Closing this lever pulls a disk tray into its bay against 53 N; opening it pushes the tray out by 4 or more. Datum: pivot axis; heights from the tray's underside.

- Pin 2.95, with a 3.1 knurl over its top 2.4 that is pressed into the lever's upper ear; the bezel's lugs lie between heights 3.9 and 24.3.
- Bay wall 6.3 to the right; its mouth is 4.2 in front, and the front edge of its slot 0.9 behind. Opened by 60 degrees, nothing may remain in the slot.
- Hand force 25 N at most, anywhere along the lever.
- Bezel front 5 ahead of the pivot; from 70 to 78 to the left it slopes forward to 10.6 ahead. It is open behind the lever from 6 to 68 to the left, at heights 1.9 to 24.7 and as far back as the pivot; a mouth for the latch lies 70 to 76 to the left, at heights 9.8 to 15.9. Stay within 14 ahead, and below height 27.4.
- Latch hook: tip 72.4 to the left, reaching in from the left at height 12.8, holding face 3.6 ahead. It yields sideways.
- Air ducts lie behind, 20 to 68 to the left; pass 0.7 l/s.
- A torsion spring's leg pushes from behind, 9 ahead of the pivot.
- 200,000 a year.

Length buys force here. The tip is 77 from the pivot and the claws end 9.3 outboard, so 53 N needs 6.4 N at the tip before friction.

Zinc die casting gives stiff, thin claws with little machining. At 25 N on the tip each claw's end sees about 104 N, which bends it to roughly 70 MPa, well within what zinc stands. The claw's front face is hooked by 14 degrees, so it doesn't push the tray away from the slot. Opened to 60 degrees, the claws lie inside the bay's wall and the heel has pushed the tray out about 4.8.

Four windows, 10.6 × 18.8 at the front, pass the air. Ribs above and below them restore stiffness. The tooth behind the tip has a slope that pushes the hook aside on closing, and it overlaps the hook by 1.

A hollow behind the label recess saves zinc and seats the spring's leg. Both ears are drilled and reamed in line to 3.0, and the lever is painted.

The part in CadQuery (millimetres):

```python
"""Lever. The pivot axis stands at x = 47.2, y = -14.8; x = 0 is the tray's middle, z = 0 its underside, and the front is toward -y."""

from math import radians, tan
import cadquery as cq

HALF = 53
DRAFT = 0.6
SLOPE = tan(radians(DRAFT))
FACE = -19.8
FRONT = -25.4
HEIGHT = 27.2
LEVER_FOOT = 1  # the lever clears the bay's floor, with all the play of its hinge
CHAMFER_Y, CHAMFER_ANGLE = -20.8, 50
RAMP_X = (-30.6, -23.1)  # the slope under the lever's tip
BLEND = 0.4
DIVIDER_X = 2
PIVOT = (47.2, -14.8)
PIN_BORE = 3
OVERTRAVEL = 0.5
LEVER_BACK = FACE - OVERTRAVEL
EAR_T = 2.7
EAR_R = 4
HEEL, SHOULDER, DISH_Y, PAD_Y = (52.3, -22), (51, LEVER_BACK), -23, -26.3
LEVER_PLAN = [(-29.3, FRONT), (-25.8, FRONT), (-22.2, DISH_Y), (25.5, DISH_Y), (29.7, PAD_Y), (47.3, PAD_Y), HEEL,
              SHOULDER, (RAMP_X[1], LEVER_BACK), (-29.2, -24.9)]
CLAW = [(50.8, -18.8, 1.5), (52.5, -13.2, 3), (56.5, -14.2, 0.4), (56.3, -12.2, 1), (55, PIVOT[1] + EAR_R, 1)]
GRILLE, GRILLE_AT, GRILLE_PITCH = (10.6, 18.8), (DIVIDER_X, 13.45), 12  # four air windows between the tip and the label
SPINE_X, SPINE_W, SPINE_DEEP = (-20.5, 38.5), 1.5, 5  # a rib over and under them
LABEL, LABEL_AT, LABEL_DEEP = (14, 11), (38.5, 11), 0.3
HOLLOW, HOLLOW_AT, HOLLOW_DEEP = (16, 15.2), (38.5, 12.6), 3.5  # cored from behind, seats the spring's leg
LEVER_DRAFT = 2
CATCH_Z = 12.8
LATCH_Y = -18.3
HOOK_TIP = -25.2
BITE = 1
TOOTH_X, TOOTH_END, TOOTH_H = (-24.9, RAMP_X[1]), -15.7, (4.8, 2.6)


def outline(corners):
    """A face from corners (x, y) or (x, y, radius)."""
    points = [c[:2] for c in corners]
    face = cq.Sketch().polygon([*points, points[0]])
    for x, y, *radius in corners:
        if radius:
            face.reset().vertices(cq.selectors.NearestToPointSelector((x, y, 0))).fillet(radius[0])
    return face.reset()


def slab(plane, corners, amount, both=False):
    return cq.Workplane(plane).placeSketch(outline(corners)).extrude(amount, both=both)


def pocket(x0, x1, z0, z1, floor, mouth, draft=DRAFT, radius=0.8):
    """A drafted prism along y that narrows from its mouth to its floor."""
    plane = cq.Plane(((x0 + x1) / 2, mouth, (z0 + z1) / 2), (1, 0, 0), (0, floor - mouth, 0))
    section = cq.Sketch().rect(x1 - x0, z1 - z0).vertices().fillet(radius).reset()
    return cq.Workplane(plane).placeSketch(section).extrude(abs(floor - mouth), taper=draft)


def around(at, size):
    """x0, x1, z0, z1 of a rectangle."""
    return at[0] - size[0] / 2, at[0] + size[0] / 2, at[1] - size[1] / 2, at[1] + size[1] / 2


def nose(parting, front, foot):
    """The side view of the lever in front of its parting line, from the top round to the bottom."""
    return [(parting, HEIGHT), (CHAMFER_Y, HEIGHT - (parting - CHAMFER_Y) * SLOPE),
            (front, HEIGHT - (CHAMFER_Y - front) * tan(radians(CHAMFER_ANGLE))), (front, foot + (parting - front) * SLOPE), (parting, foot)]


GRILLE_X = [GRILLE_AT[0] + (k - 1.5) * GRILLE_PITCH for k in range(4)]
EAR_BACK = PIVOT[1] + EAR_R
EAR_LEAN = (EAR_BACK - LEVER_BACK) * SLOPE

x, y = PIVOT
lever = slab("XY", LEVER_PLAN, HEIGHT)

# Ears with their claws, top and bottom
ear = EAR_T - 2 * EAR_LEAN
gap = pocket(x - 2 * EAR_R, HALF + 2 * EAR_R, LEVER_FOOT + ear, HEIGHT - ear, LEVER_BACK, EAR_BACK, 2 * DRAFT)
side_view = [(EAR_BACK, LEVER_FOOT + EAR_LEAN), (EAR_BACK, HEIGHT - EAR_LEAN), *nose(LEVER_BACK, PAD_Y, LEVER_FOOT)]
lever = (
    lever
    .union(slab("XY", [(x - EAR_R - 0.1, LEVER_BACK), SHOULDER, *CLAW, (x - EAR_R + 0.05, EAR_BACK, EAR_R - 0.1)], HEIGHT))
    .cut(gap)
    .intersect(slab("YZ", side_view, HALF + 5, both=True))
)

# Ribs along the air windows, which run on behind the label
for way in (-1, 1):
    z = GRILLE_AT[1] + way * (GRILLE[1] + SPINE_W) / 2
    lever = lever.union(
        pocket(*SPINE_X, z - SPINE_W / 2, z + SPINE_W / 2, LEVER_BACK + SPINE_DEEP, LEVER_BACK, LEVER_DRAFT / 2, 0.5))
rib_roots = cq.selectors.BoxSelector(
    (SPINE_X[0] - 0.5, LEVER_BACK - 0.05, LEVER_FOOT + 1), (SPINE_X[1] + 0.5, LEVER_BACK + 0.05, HEIGHT - 2))
lever = lever.edges(rib_roots).fillet(BLEND)

# The air windows, the hollow behind the label, and the label's recess
for window_x in GRILLE_X:
    lever = lever.cut(pocket(*around((window_x, GRILLE_AT[1]), GRILLE), LEVER_BACK + 1, DISH_Y, LEVER_DRAFT, 1))
hollow = pocket(*around(HOLLOW_AT, HOLLOW), LEVER_BACK - HOLLOW_DEEP, LEVER_BACK, LEVER_DRAFT, 1)
lever = lever.cut(hollow.faces("<Y").edges().fillet(BLEND))
lever = lever.cut(pocket(*around(LABEL_AT, LABEL), PAD_Y + LABEL_DEEP, PAD_Y, 20, 1))

# Tooth, with a lead-in that pushes the catch aside; it tapers to find the bezel's mouth
(left, right), barb, root = TOOTH_X, HOOK_TIP - BITE, DISH_Y + 1
plan = [(left, root), (right, root), (right - 0.2, TOOTH_END), (left + 0.2, TOOTH_END), (barb, LATCH_Y + 0.4), (barb, LATCH_Y), (left, LATCH_Y)]
side = [(root, -TOOTH_H[0] / 2), (TOOTH_END, -TOOTH_H[1] / 2), (TOOTH_END, TOOTH_H[1] / 2), (root, TOOTH_H[0] / 2)]
tooth = slab("XY", plan, HEIGHT).intersect(slab("YZ", [(v, CATCH_Z + z) for v, z in side], HALF, both=True))
lever = lever.union(tooth)

lever = lever.cut(cq.Workplane("XY").center(x, y).circle(PIN_BORE / 2).extrude(HEIGHT))

result = lever
```
